Each of a rover's two batteries needs a tray that locates it on the chassis. Two trays a year.

The datum is the battery's middle, seen from above:
- The battery is 128 mm across the rover, 252 mm along it and weighs 4.9 kg. It rests on a 4 mm rubber pad.
- Two chassis tubes, 30 mm wide, cross below at 85 mm ahead and behind. Each has M6 bolt holes 48 mm inboard and 44 mm outboard.
- Two M6 hold-down rods pass 70.5 mm inboard, 45 mm ahead and behind. Sleeves of 12 mm diameter stand round them on the tray.
- A frame upright stands 88.5 mm inboard, above the rear tube.

Jolts reach three times the battery's weight. Rain and grit must not collect. The battery goes in from above.

I fold the tray from 3 mm 5052 sheet, which bends well and stands rain uncoated. Lips rise on three sides only. The inboard side stays flat, because the hold-down sleeves stand there beside the battery, and a lip beyond them would be too far away to locate it.

The end lips are 254 mm apart inside, so the battery has 1 mm at each end; the outer lip stands 3 mm off. All are 18 mm high. Above the 3 mm floor and 4 mm pad, that leaves 11 mm to hold the battery. The pad also lifts it clear of the 3 mm bend radius.

In a jolt the battery presses with 144 N. Over the 140 mm between the tubes this makes about 2.5 N m, or 13 MPa if only the battery's width of sheet carries it. The lips don't meet at the corners, so water runs out there and no corner needs welding.

The part in build123d (millimetres):

```python
"""Battery tray. The origin is the middle of its underside, 8 mm inboard of the battery's middle; x points outboard.
TRAY_X, TRAY_BOLTS_X and CLAMP_ROD_X count from the rover's middle, 136 mm inboard of the battery's."""

from build123d import *

X, Y, Z = Vector(1, 0, 0), Vector(0, 1, 0), Vector(0, 0, 1)
SIDES = (1, -1)  # the tray's two ends, along y
ON_FLOOR = (Align.CENTER, Align.CENTER, Align.MIN)
CLEAR = {2.5: 2.9, 3: 3.4, 4: 4.5, 5: 5.5, 6: 6.6, 8: 9, 10: 11}  # clearance holes
SHEET, SHEET_R = 3, 3  # aluminium sheet
CROSS_PITCH = 170
BATTERY = (128, 252, 165)
TRAY_X = (50, 206)
TRAY_L = BATTERY[1] + 2 * (SHEET + 1)
TRAY_H = 18
TRAY_BOLTS_X = (88, 180)
CLAMP_ROD_X = 65.5
CLAMP_PITCH = 90


def contour(points, plane=Plane.XY):
    """A face through (u, v) corners; a third number rounds that corner."""
    area = sum(a[0] * b[1] - b[0] * a[1] for a, b in zip(points, points[1:] + points[:1]))
    with BuildSketch(plane) as sketch:
        Polygon(*[p[:2] for p in (points if area > 0 else points[::-1])], align=None)
        for u, v, *radius in points:
            if radius and radius[0]:
                fillet(sketch.vertices().sort_by_distance((u, v, 0))[0], radius[0])
    return sketch.sketch


def beside(line, offset):
    """The open line moved to its left by offset, with concentric corners."""
    normals = [Vector(a[1] - b[1], b[0] - a[0]).normalized() for a, b in zip(line, line[1:])]
    moved = []
    for point, before, after in zip(line, normals[:1] + normals, normals + normals[-1:]):
        shift = (before + after) * (offset / (1 + before.dot(after)))
        radius = [r - offset if before.cross(after).Z > 0 else r + offset for r in point[2:]]
        moved.append((point[0] + shift.X, point[1] + shift.Y, *radius))
    return moved


def strip(middle, thickness, radius, plane):
    """The edge view of a bent sheet, from the corners of its middle line."""
    line = [middle[0], *[(*p, radius + thickness / 2) for p in middle[1:-1]], middle[-1]]
    return contour(beside(line, thickness / 2) + beside(line, -thickness / 2)[::-1], plane)


def axis_at(point, way, across=None):
    """A place whose z runs along way."""
    way = Vector(way)
    return Plane(Vector(point), x_dir=across or (Y if abs(way.X) > 0.9 else X), z_dir=way).location


def bore(point, way, d, depth):
    """Cuts a flat-ended hole from point along way in the piece being built."""
    with Locations(axis_at(point, way)):
        Cylinder(d / 2, depth, align=ON_FLOOR, mode=Mode.SUBTRACT)


def block(x, y, z, mode=Mode.ADD):
    """Adds or cuts a box between the given limits."""
    with Locations((min(x), min(y), min(z))):
        Box(*(abs(b - a) for a, b in (x, y, z)), align=Align.MIN, mode=mode)


def pan(width, length, height, t, r, sides, closed=False):
    """A folded pan on z = 0, with a flange on each of sides (0: +x, 90: +y and so on). closed: the flanges meet at the corners."""
    with BuildPart() as part:
        low = [-(size / 2 - (t + r) * (side in sides)) for size, side in ((width, 180), (length, 270))]
        high = [size / 2 - (t + r) * (side in sides) for size, side in ((width, 0), (length, 90))]
        block((low[0], high[0]), (low[1], high[1]), (0, t))
        for side in sides:
            turn = Rot(0, 0, side)
            corners = [(Rot(0, 0, -side) * Pos(x, y)).position for x, y in (low, high)]
            edge, span = max(p.X for p in corners), sorted(p.Y for p in corners)
            wall = edge + r + t / 2
            extrude(turn * strip([(edge - t, t / 2), (wall, t / 2), (wall, height)], t, r, Plane.XZ.offset(-span[1])), span[1] - span[0])
            if closed:
                reach = r - 0.2
                extrude(turn * contour([(span[0] - reach, 2 * t + r), (span[1] + reach, 2 * t + r), (span[1] + reach, height), (span[0] - reach, height)], Plane.YZ.offset(edge + r)), t)
    return part.part


TRAY_MID = sum(TRAY_X) / 2
TRAY_HOLES = [(x - TRAY_MID, s * CROSS_PITCH / 2) for x in TRAY_BOLTS_X for s in SIDES]

with BuildPart() as part:
    add(pan(TRAY_X[1] - TRAY_X[0], TRAY_L, TRAY_H, SHEET, SHEET_R, (0, 90, 270)))
    for x, y in TRAY_HOLES + [(CLAMP_ROD_X - TRAY_MID, s * CLAMP_PITCH / 2) for s in SIDES]:
        bore((x, y, 0), Z, CLEAR[6], SHEET)

result = part.part
```
